The front tower of a delivery vehicle needs a weather cover over its flat aluminium ceiling, which is 955 mm wide at the straight rear edge and ends in a rounded brow 424 mm ahead of it. The cargo box's roof follows behind with a 2 mm gap; it is equally wide and crowned to 101 mm above the ceiling, and both must look like one. A 6 mm ABS rib, bonded inside the cover's open rear end, closes it down to the ceiling, and foam fills the gap between the roofs. A sensor mast on its own bolts passes through: its foot, about 176 × 208 mm, is centred across the vehicle, has its rear edge 110 mm ahead of the cover's, and presses on the cover only through a foam strip 10 mm wide along its rim. Its brackets reach down through the cover to the ceiling within 110 × 104 mm, with their rear edge 139 mm ahead of the cover's. Sun, rain and a leaning hand are the loads, and 200 covers are needed a year.

At 200 a year a part almost a metre wide suits thermoforming: one mould side, 5 mm ABS sheet that thins to about 4 mm as it is drawn, then trimming and paint. An injection mould of this size would cost many times more.

The cross-section repeats the cargo roof's crown, 101 mm high, so the line runs through. Toward the front the same crown sweeps round the brow. Curved both ways round the brow, and carried by the rib at its rear edge, where the middle is almost flat, the 4 mm skin is stiff enough for a hand and sheds water.

The mast's opening is 136 × 154 mm with 20 mm corners. That leaves a margin under the whole foam strip, while cables and brackets still pass.

The lower edge ends 0.15 mm above the ceiling. The cover isn't screwed: ABS grows about 1 mm more than aluminium from the middle to each side over 30 K, so it is left free of holes there and is held by an elastic bead inside its rim.

The model, in build123d:

```python
"""Tower roof.

The origin is on the ground under the front axle, and the front is toward -y.
The ceiling's top is at z = 1500, the cover's rear edge at y = -81.
"""

import math
from functools import cache
from build123d import *

EAVES = 1500
SEAM_Y, TAIL_Y = -80, 1920  # where the cargo module meets the tower and the rear cap
WALL = 4
BOND = 0.15
GAP = 2  # between shells
ADD, CUT, KEEP = Mode.ADD, Mode.SUBTRACT, Mode.INTERSECT
PANEL_HOLE = 22.3  # IEC 60947 22 mm
ROOF_CROWN = ((-1.5, 1488), (1.5, 1526), (2.5, 1527), (25, 1545), (140, 1598), (380, 1601))  # poles of the roof's section: inset from its edge, z
ROOF_HALF, BROW_Y, BROW_SHOULDER, ROOF_END = 477, -505, -295, 2024
ROOF_JOINT = 1400  # a flanged and bonded joint in the cargo roof
ROOF_PANELS = ((BROW_Y - 10, SEAM_Y - GAP / 2), (SEAM_Y + GAP / 2, ROOF_JOINT), (ROOF_JOINT + BOND, ROOF_END + 10))
MAST_Y = -272
ANTENNA_Y = (80, 1643)
TAIL_R = 85


def sin(degrees):
    return math.sin(math.radians(degrees))


def cos(degrees):
    return math.cos(math.radians(degrees))


def tan(degrees):
    return math.tan(math.radians(degrees))


def outline(*corners):
    """A face inside the corners (x, y) or (x, y, radius)."""
    points, edges, turns = [Vector(c[0], c[1]) for c in corners], [], []
    for k, corner in enumerate(corners):
        here = points[k]
        back, on = (points[k - 1] - here).normalized(), (points[(k + 1) % len(points)] - here).normalized()
        radius, half = (*corner, 0)[2], back.get_angle(on) / 2
        turns.append((here + back * radius / tan(half), here + (back + on).normalized() * (radius / sin(half) - radius), here + on * radius / tan(half)) if radius else (here,))
    for before, turn in zip(turns[-1:] + turns, turns):
        if (turn[0] - before[-1]).length > 1e-6:
            edges.append(Edge.make_line(before[-1], turn[0]))
        if len(turn) == 3:
            edges.append(Edge.make_three_point_arc(*turn))
    return Face(Wire(edges))


def oblong(x0, x1, y0, y1, r=0):
    return outline((x0, y0, r), (x1, y0, r), (x1, y1, r), (x0, y1, r))


def symmetric(*corners):
    """A face from its corners on the +x side, in rising order."""
    return outline(*corners, *[(-c[0], *c[1:]) for c in reversed(corners) if c[0]])


def disc(d, x=0, y=0):
    return Pos(x, y) * Face(Wire.make_circle(d / 2))


def pad(face, start, end, plane=Plane.XY, mode=ADD):
    """Extrudes a sketch on a plane between two heights."""
    extrude(plane.offset(start) * face, amount=end - start, dir=plane.z_dir, mode=mode)


def block(x0, x1, y0, y1, z0, z1, r=0, mode=ADD):
    pad(oblong(x0, x1, y0, y1, r), z0, z1, mode=mode)


def superellipse(angle, full):
    r = (abs(cos(angle)) ** full + abs(sin(angle)) ** full) ** (-1 / full)
    return r * cos(angle), r * sin(angle)


def horseshoe(points, back, draft=0):
    """A level section: a spline through the points, with straight legs from its ends to y = back."""
    ends = [Vector(p.X + math.copysign(abs(back - p.Y) * tan(draft), p.X), back, p.Z) for p in (points[0], points[-1])]
    pace = abs(points[1].Y - points[0].Y)
    ways = [(points[0] - ends[0]).normalized().rotate(Axis.Z, -draft / 4) * pace, (ends[1] - points[-1]).normalized().rotate(Axis.Z, draft / 4) * pace]
    bow = Edge.make_spline(points, ways, parameters=list(range(len(points))), scale=False)
    return Wire([Edge.make_line(ends[0], points[0]), bow, Edge.make_line(points[-1], ends[1]), Edge.make_line(ends[1], ends[0])])


def roof_section(end, inset, z, back, thinner=0):
    """A level section of the roof from y = back to its front (-1) or rear (1) end."""
    half = ROOF_HALF - inset - thinner
    if end > 0:
        return Pos(0, 0, z) * symmetric((half, back), (half, ROOF_END - 0.8 * inset - thinner, TAIL_R - 0.1 * inset - thinner)).outer_wire()
    root, reach = BROW_SHOULDER + 0.6 * inset, BROW_Y + inset + thinner
    return horseshoe([Vector(half * a, root + (reach - root) * b, z) for a, b in (superellipse(angle, 2.3) for angle in range(0, 181, 10))], back)


@cache
def roof(end, wall=0):
    crown, back = Edge.make_bezier(*ROOF_CROWN), SEAM_Y + 60 + wall if end < 0 else TAIL_Y - 300 - wall
    steps = [(crown @ (k / 18) ** 1.8, crown % (k / 18) ** 1.8) for k in range(19)]
    dome = Solid.make_loft([roof_section(end, at.X, at.Y - wall * slope.X, back, wall * slope.Y) for at, slope in steps])
    return dome if end < 0 else dome + Solid.extrude(dome.faces().sort_by(Axis.Y)[0], (0, SEAM_Y + 240 - TAIL_Y, 0))


def trim(cuts):
    for plane, face, depth in cuts:
        pad(face, -depth, 0, plane, CUT)


def roof_trims(k):
    return [(Plane.XY.offset(EAVES + 150), disc(PANEL_HOLE, 0, ANTENNA_Y[k - 1]) if k else oblong(-68, 68, MAST_Y - 96, MAST_Y + 58, 20), 140)]


def skin(outer, inner, y0, y1, z0, z1):
    add(outer)
    block(-600, 600, y0, y1, z0, z1, mode=KEEP)
    add(inner, mode=CUT)


k = 0

end = 1 if k else -1
with BuildPart() as part:
    skin(roof(end), roof(end, WALL), *ROOF_PANELS[k], EAVES + BOND, EAVES + 200)
    trim(roof_trims(k))

result = part.part
```
